This closes the front end of a sealed control box on an outdoor machine and brings the cables in. Datum: the box's centreline and its underside.

The box is a folded channel of 2 mm 5052 aluminium, 226 mm wide inside, with 2 mm inside bend radii. A flat rim of the same sheet lies across the top, its underside at 68 mm. Both are to be joined watertight to your part.

The battery lead arrives at -73 mm, through an M20 gland. Two motor leads plug into sealed 22 mm panel sockets, which have a 30 mm bezel and a locating key. They belong between +25 and +100 mm, near the circuit board. The plugs are 26 mm across and are pulled by hand. Nuts inside are 27 mm across flats. Build rate is 400 boxes a year.

The wall is a flat 5052 blank, 2 mm thick like the channel and rim, so all three TIG-weld evenly. It measures 226 x 66 mm and stands on the channel's floor. The two lower corners are rounded to 2 mm to follow the bends, which leaves no gap to fill.

All three openings are 35 mm up, the middle of the wall, with room for the nuts above and below. The gland hole is 20.3 mm.

The sockets are at +41 and +81 mm. That leaves 14 mm between the plugs for fingers and 10 mm between the bezels. Their holes are 22.3 mm, each with a 3.2 mm wide notch at the top for the key, so a socket can't turn when its nut is tightened. The laser cuts the notches along with the holes.

The part in OpenSCAD (millimetres):

```openscad
// Front wall, drawn lying flat: x is from the box's centreline, y is the height above its underside, and z points out of the box.

$fn = 96;

BOX_WIDTH = 230;
BOX_HEIGHT = 70;
BOX_SHEET = 2;
PORT_Z = 35;
PANEL_HOLE = 22.3;  // keyed cut-out for 22 mm devices to IEC 60947-5-1
PANEL_NOTCH = [3.2, 24.1];
LEAD_GLAND_X = -73;
MOTOR_SOCKET_XS = [81, 41];
RIM_Z = BOX_HEIGHT - BOX_SHEET;
FRONT_PORTS = [[LEAD_GLAND_X, 20.3], for (x = MOTOR_SOCKET_XS) [x, PANEL_HOLE]];

module outline() {
    width = BOX_WIDTH - 2 * BOX_SHEET;
    hull() {
        for (side = [-1, 1])
            translate([side * (width / 2 - BOX_SHEET), 2 * BOX_SHEET])
                circle(r = BOX_SHEET);
        translate([-width / 2, 2 * BOX_SHEET])
            square([width, RIM_Z - 2 * BOX_SHEET]);
    }
}

module port(d) {
    circle(d = d);
    if (d == PANEL_HOLE)
        translate([-PANEL_NOTCH[0] / 2, 0])
            square([PANEL_NOTCH[0], PANEL_NOTCH[1] - d / 2]);
}

module wall(ports) {
    linear_extrude(height = BOX_SHEET)
        difference() {
            outline();
            for (p = ports)
                translate([p[0], PORT_Z])
                    port(p[1]);
        }
}

wall(FRONT_PORTS);
```
